Each side of a pool robot has one drive shaft and two toothed belts, one to the front and one to the rear. Two equal pulleys sit side by side on the shaft. This is one of them.

Zero is the shaft's shoulder, against which the first pulley rests.
- Belts: HTD 5M, 9 mm wide, 1.7 mm from tooth land to back; 24 teeth on the pulley.
- Belt centrelines at 10 and 25 mm.
- Shaft 12 mm, with a 4 x 4 x 28 mm key from 1 to 29 mm, standing 1.5 mm out of the shaft.
- A cap 44 mm across is screwed against the second pulley at 30 mm.
- Idlers leave a radius of 37 mm free.
- 2.5 N m rated, 4 N m peak; one belt may take all of it.
- Runs in pool water without grease. 2,000 a year.

The belt planes lie 15 mm apart, so each pulley is 15 mm wide: a 5 mm flange and a 10 mm toothed face for the 9 mm belt. One flange is enough. The next pulley's flange shuts the open side of the first, and the cap shuts the second.

For 24 teeth the tips lie at a radius of 18.5 mm and the belt's back at 20.2 mm. The flange, 44 mm across, stands 1.8 mm above it.

Acetal needs no grease and doesn't corrode. The key is the weak place: 4 N m at 6.75 mm is 593 N, on 1.5 x 12 mm of straight key, or 33 MPa. That is about half of acetal's yield, and only at peak.

The blank is turned and reamed, the 24 grooves are milled with a round-bottomed form, and the keyway is broached.

CAD program (CadQuery, mm):

```python
"""Drive pulley."""

import math
import cadquery as cq

BELT_PITCH = 5
BELT_CORD = 0.57
DRIVE_TEETH, GROOVE_W, GROOVE_DEEP = 24, 3.3, 2.2
DRIVE_TIP_R = DRIVE_TEETH * BELT_PITCH / (2 * math.pi) - BELT_CORD
PULLEY_FLANGE_D = 44
PULLEY_FLANGE_T = 5
PULLEY_FACE = 10
PULLEY_W = PULLEY_FLANGE_T + PULLEY_FACE
SHAFT_D = 12
KEYWAY = 4.06
KEYWAY_TO = 7.8


def drive_teeth():
    """The drive pulley's teeth."""
    return (
        cq.Workplane("XY", origin=(0, 0, PULLEY_FLANGE_T))
        .circle(DRIVE_TIP_R)
        .extrude(PULLEY_FACE)
        .polarArray(DRIVE_TIP_R - GROOVE_DEEP + GROOVE_W / 2 + 2, 180 / DRIVE_TEETH, 360, DRIVE_TEETH)
        .slot2D(4 + GROOVE_W, GROOVE_W)
        .cutBlind(PULLEY_FACE)
    )


bore = cq.Workplane("XY").circle(SHAFT_D / 2).extrude(PULLEY_W)
keyway = cq.Workplane("XY").center(KEYWAY_TO / 2, 0).rect(KEYWAY_TO, KEYWAY).extrude(PULLEY_W)

pulley = (
    cq.Workplane("XY")
    .circle(PULLEY_FLANGE_D / 2)
    .extrude(PULLEY_FLANGE_T)
    .union(drive_teeth())
    .cut(bore.union(keyway))
)

result = pulley
```
